This part bridges the top of a robot's chest frame and carries the drive that turns the head.

Datum: the head's vertical axis at the part's top face; x rearward, y to the robot's right.
- Frame cheeks: inner faces at y = ±137. Each has 5.5 mm holes at x = -32 and 43, 13 mm up, reached only from outside. The cheeks end 23 mm up.
- On top, on the axis: a bearing housing with a 41 mm pilot and four M4 threads on a 50 mm circle.
- On top at y = 72.5: a NEMA 17 motor, shaft down, pilot 22 mm, M3 on a 31 mm square. It must slide 3 mm along y to tension its belt.
- Underneath: an encoder head, two M3 screws at (46, ±12).
- At the rear: a cover support, screwed from below at (78, ±24) with 2.9 mm screws.
- Loads: 1.5 kg of head and neck; 60 N belt pull.
- 60 a year.

One sheet can hold all of these in a single plane, which keeps the belt's two pulleys true to each other. It is 3.04 mm aluminium, laser-cut and bent.

Both ends turn up into flanges that lie against the cheeks and end level with them. The frame's screws come from outside, so the flanges carry pressed-in M5 clinch nuts that need no hand inside.

The bearing housing drops into a 41.2 mm hole and is held by four 4.5 mm holes. The motor's pilot hole and its four screw holes are slots with 3 mm of travel along the belt, so tensioning needs no separate bracket. The encoder's two holes are tapped M3 straight into the sheet. A tongue 64 mm wide runs out behind the plate to reach the cover support. A 60 x 70 mm window is cut on the side away from the motor.

The model, in build123d:

```python
"""Neck plate, in the robot's coordinates: the brief's datum lies at (92, 0, 1273.04), and the axes run the same way."""

import math
from build123d import *

LEFT, RIGHT = -1, 1
SIDES = (LEFT, RIGHT)
DOWN = (Align.CENTER, Align.CENTER, Align.MAX)
PLATE = 3.04  # order the aluminium by thickness: 11 gauge is 3.04 in steel, but 2.30 in aluminium
CLEAR = {3: 3.4, 4: 4.5, 5: 5.5, 6: 6.6, 8: 9}  # clearance holes for metric screws
CLINCH_HOLE = {3: 4.2, 4: 5.4, 5: 6.4, 6: 8.7}
NECK_X = 92
FRAME_Z = 1100
FRAME_HALF = 140
FRAME_TOP = 1296
NECK_PLATE_Z, NECK_PLATE_X, NECK_SCREW_Z = 1270, (45, 150), 1286
NECK_WINDOW, NECK_WINDOW_Y = (60, 70), -82  # across from the stepper
SPINE_SCREW_Y = 24
SPINE_LOW_X = 74
SPINE_HIGH_X = 170
NECK_UNIT = dict(race=37, wide=7, ring=28.8, d=62, pilot=41, pcd=50, long=26, lift=2, spigot=2, end=33)
READER_AT = 46
READER_HOLES = 24
NECK_BELT = dict(pitch=2, wide=6, teeth=125, small=20, large=80, deep=0.75, land=0.25, back=0.4, face=7, hub=8)  # GT2
STEPPER_HOLES = 31
STEPPER_PILOT = 22


def rounded(corners):
    """A flat face through corners (x, y, z, radius)."""
    face = Face(Wire.make_polygon([corner[:3] for corner in corners]))
    for *point, radius in corners:
        if radius:
            face = face.fillet_2d(radius, [face.vertices().sort_by_distance(point)[0]])
    return face


def outline(*corners):
    """A face for a sketch, through corners (x, y) or (x, y, radius)."""
    face = rounded([(c[0], c[1], 0, c[2] if len(c) > 2 else 0) for c in corners])
    return face if face.normal_at().Z > 0 else -face


def facing(point, way, x_dir=None):
    """A place at a point, with its z along way."""
    return Location(Plane(point, x_dir=x_dir, z_dir=way))


def polar(radius, degrees):
    return radius * math.cos(math.radians(degrees)), radius * math.sin(math.radians(degrees))


def grid(across, along):
    """The four corners of a rectangle about the origin."""
    return [(i * across / 2, k * along / 2) for i in SIDES for k in SIDES]


def circle_of(diameter, count, start=0):
    return [polar(diameter / 2, start + k * 360 / count) for k in range(count)]


def strip(thickness, *points, radii=None):
    """The section of a bent sheet along its middle line; bends have an inner radius of one thickness, or these."""
    line, sides = [Vector(*p) for p in points], ([], [])
    for k, point in enumerate(line):
        ahead, behind = (line[min(k + 1, len(line) - 1)] - point), (point - line[max(k - 1, 0)])
        ahead, behind = (ahead if ahead.length else behind).normalized(), (behind if behind.length else ahead).normalized()
        across = Vector(0, 0, 1).cross(ahead + behind) / (1 + ahead.dot(behind)) * (thickness / 2)
        turn = behind.cross(ahead).Z
        inner = radii[k - 1] if radii and abs(turn) > 1e-6 else thickness
        for corners, way in zip(sides, (1, -1)):
            corner = point + across * way
            corners.append((corner.X, corner.Y, 0 if abs(turn) < 1e-6 else inner + thickness * (turn * way < 0)))
    return outline(*sides[0], *sides[1][::-1])


def spots(points, z=0.0, way=1):
    """Places on a level face, with their z up or down."""
    return [facing((x, y, z), (0, 0, way), (1, 0, 0)) for x, y in points]


def bore(places, d, depth):
    """Holes in the part that is being built, each going in against the z of its place."""
    with Locations(*places):
        Cylinder(d / 2, depth, align=DOWN, mode=Mode.SUBTRACT)


def within(frames, places):
    """Each of the places in each of the frames."""
    return [frame * place for frame in frames for place in places]


def raised(places, by):
    return [place * Pos(0, 0, by) for place in places]


def belt_centres(belt):
    """How far apart the pulleys stand."""
    small, large = (belt[n] * belt["pitch"] / (2 * math.pi) for n in ("small", "large"))
    apart = belt["teeth"] * belt["pitch"] / 3
    for _ in range(20):
        lean = math.asin((large - small) / apart)
        apart = (belt["teeth"] * belt["pitch"] - large * (math.pi + 2 * lean) - small * (math.pi - 2 * lean)) / (2 * math.cos(lean))
    return apart


READER_SCREWS = spots([(READER_AT, side * READER_HOLES / 2) for side in SIDES])


def across_y(points, y):
    """Places at points (x, z) on two faces that look along y, away from each other."""
    return [facing((x, side * y, z), (0, side, 0), (1, 0, 0)) for side in SIDES for x, z in points]


def pair(x, y):
    return [(x, side * y) for side in SIDES]


NECK_DRIVE = facing((NECK_X, 0, NECK_PLATE_Z + PLATE), (0, 0, 1), (0, 1, 0))
STEPPER = NECK_DRIVE * Pos(belt_centres(NECK_BELT), 0) * Rot(180, 0, 0)
NECK_READER = facing((NECK_X, 0, NECK_PLATE_Z), (0, 0, -1), (1, 0, 0))
NECK_PLATE_SCREWS = across_y([(NECK_PLATE_X[0] + 15, NECK_SCREW_Z), (NECK_PLATE_X[1] - 15, NECK_SCREW_Z)], FRAME_HALF)
SPINE_SCREWS = spots(pair(SPINE_LOW_X, SPINE_SCREW_Y), FRAME_Z, -1) + spots(pair(SPINE_HIGH_X, SPINE_SCREW_Y), NECK_PLATE_Z, -1)


def housing_screws(unit):
    """From behind the plate into a bearing housing."""
    return spots(circle_of(unit["pcd"], 4, 45), -PLATE, -1)


def slots(places, d, travel, way):
    """Slotted holes that let a motor slide to tension its belt."""
    for place in places:
        with Locations(facing(place.position, Plane(place).z_dir, way)):
            Box(travel, d, PLATE, align=DOWN, mode=Mode.SUBTRACT)
            with GridLocations(travel, 1, 2, 1):
                Cylinder(d / 2, PLATE, align=DOWN, mode=Mode.SUBTRACT)


STEPPER_SCREWS = within([STEPPER], spots(grid(STEPPER_HOLES, STEPPER_HOLES), PLATE))

wall, web = FRAME_HALF - 1.5 * PLATE, NECK_PLATE_Z + PLATE / 2
with BuildPart() as plate:
    with BuildSketch(Plane.YZ.offset(NECK_PLATE_X[0])):
        add(strip(PLATE, (-wall, FRAME_TOP), (-wall, web), (wall, web), (wall, FRAME_TOP)))
    extrude(amount=NECK_PLATE_X[1] - NECK_PLATE_X[0])
    with BuildSketch(Plane.XY.offset(NECK_PLATE_Z)):  # tongue for the spine, which is the cover support
        with Locations((NECK_PLATE_X[1], 0)):
            RectangleRounded(2 * (SPINE_HIGH_X + 8 - NECK_PLATE_X[1]), 2 * SPINE_SCREW_Y + 16, 6)
    extrude(amount=PLATE)
    with BuildSketch(Plane.XY.offset(NECK_PLATE_Z)):
        with Locations((sum(NECK_PLATE_X) / 2, NECK_WINDOW_Y)):
            RectangleRounded(*NECK_WINDOW, 10)
    extrude(amount=PLATE, mode=Mode.SUBTRACT)
    bore(SPINE_SCREWS[2:], CLEAR[3], PLATE)
    bore(raised(NECK_PLATE_SCREWS, -PLATE), CLINCH_HOLE[5], PLATE)
    bore([NECK_DRIVE], NECK_UNIT["pilot"] + 0.2, PLATE)
    bore(within([NECK_DRIVE], housing_screws(NECK_UNIT)), CLEAR[4], PLATE)
    bore(within([NECK_READER], READER_SCREWS), 3, PLATE)
    slots(raised([STEPPER], PLATE), STEPPER_PILOT + 0.5, 3, (0, 1, 0))
    slots(STEPPER_SCREWS, CLEAR[3], 3, (0, 1, 0))

result = plate.part
```
